A drone's battery is strapped on a flat deck and must neither slide nor rest on the deck's screws. This pad goes between them.

Positions are from the centre of the craft, x across, y toward the tail:
- The deck is 38.6 mm wide from y = -52 to 31 and narrows to about 32 mm at y = -56 and y = 54.
- Button heads 5.7 mm across and 1.65 mm high stand at (±14.3, -44.7) and (±14.3, 28.8). They must come out with the pad in place.
- The deck has windows on the centre line at y = -66 to -53 and 32 to 45, up to 16.4 mm wide. Three more on each side lie between x = 3 and 11, from y = -43 to 21. Toward the tail another starts in a point on the centre line at y = 51 and is 14 mm wide at y = 56. Toward the nose a pair, one on each side between x = 1.5 and 9, starts at y = -71 and slants away outward. They all stay open.
- Load: 42 N, up to 71 N in a climb.
- Outdoor use, sun and damp.
- 3,000 a year.

Grip and weather resistance point to EPDM rubber. Bought as self-adhesive sheet, it needs no fasteners, and a steel-rule die cuts the outline and all the windows in one stroke.

The sheet is 2 mm thick. That is 0.35 mm more than the screw heads, so the battery sits on rubber.

Round each of the four heads is a notch 7 mm wide, open to the pad's edge. It leaves 0.65 mm round the head, and the screw comes out without peeling the pad.

The pad runs from y = -73 to 56 and keeps just inside the deck's edges, so no lip hangs over to be peeled. Its eight windows repeat those of the deck beneath it, and its ends are cut back in the middle to clear the other three. Otherwise bare adhesive would face down through the openings and gather dust. Their corners are rounded to 1.1 mm.

The part in CadQuery (millimetres):

```python
"""Battery pad. Its face has the sheet's fine diamond grain, which is not drawn"""

import cadquery as cq

PAD_T = 2
WINDOW_R = 1.1
FRONT_POST = (14.3, -44.7)
REAR_POST = (14.3, 28.8)
PAD_EDGE = [(2.5, -70.3), (6.5, -73), (10, -73), (15.6, -68), (15.6, -50), (19, -40), (19, 24), (17, 33.5),
            (16, 53), (14.5, 56.3), (8.5, 56.3), (0, 50.3)]
PAD_NOTCH_D = 7
CENTRE_WINDOWS = [[(0, -65.8), (8.2, -61.8), (8.2, -56.3), (0, -53.2)], [(0, 32.3), (7.6, 37.2), (7.6, 44.7), (0, 39.8)]]
SIDE_WINDOWS = [[(3, -42.6), (10.8, -38.2), (10.3, -20.5), (3, -24.5)], [(3, -20.6), (10, -16.7), (9.6, -0.5), (3, -4.4)],
                [(3, -0.6), (8.6, 2.8), (8.3, 17.4), (3, 21)]]


def both_sides(*points):
    return [(side * x, y) for x, y in points for side in (1, -1)]


def mirrored(half):
    """A whole outline from its right half."""
    return half + other_side([p for p in half if p[0]])


def other_side(points):
    return [(-x, y) for x, y in reversed(points)]


def rounded(points, radius):
    """A polygon with all its corners rounded."""
    return cq.Workplane("XY").polyline(points).close().extrude(PAD_T).edges("|Z").fillet(radius)


def top_windows():
    return [mirrored(w) for w in CENTRE_WINDOWS] + SIDE_WINDOWS + [other_side(w) for w in SIDE_WINDOWS]


pad = rounded(mirrored(PAD_EDGE), WINDOW_R)
for window in top_windows():
    pad = pad.cut(rounded(window, WINDOW_R))

# notches round the four middle screws
notches = (
    cq.Workplane("XY")
    .pushPoints(both_sides(*[(x + PAD_NOTCH_D / 2, y) for x, y in (FRONT_POST, REAR_POST)]))
    .slot2D(2 * PAD_NOTCH_D, PAD_NOTCH_D)
    .extrude(PAD_T)
)
pad = pad.cut(notches)

result = pad
```
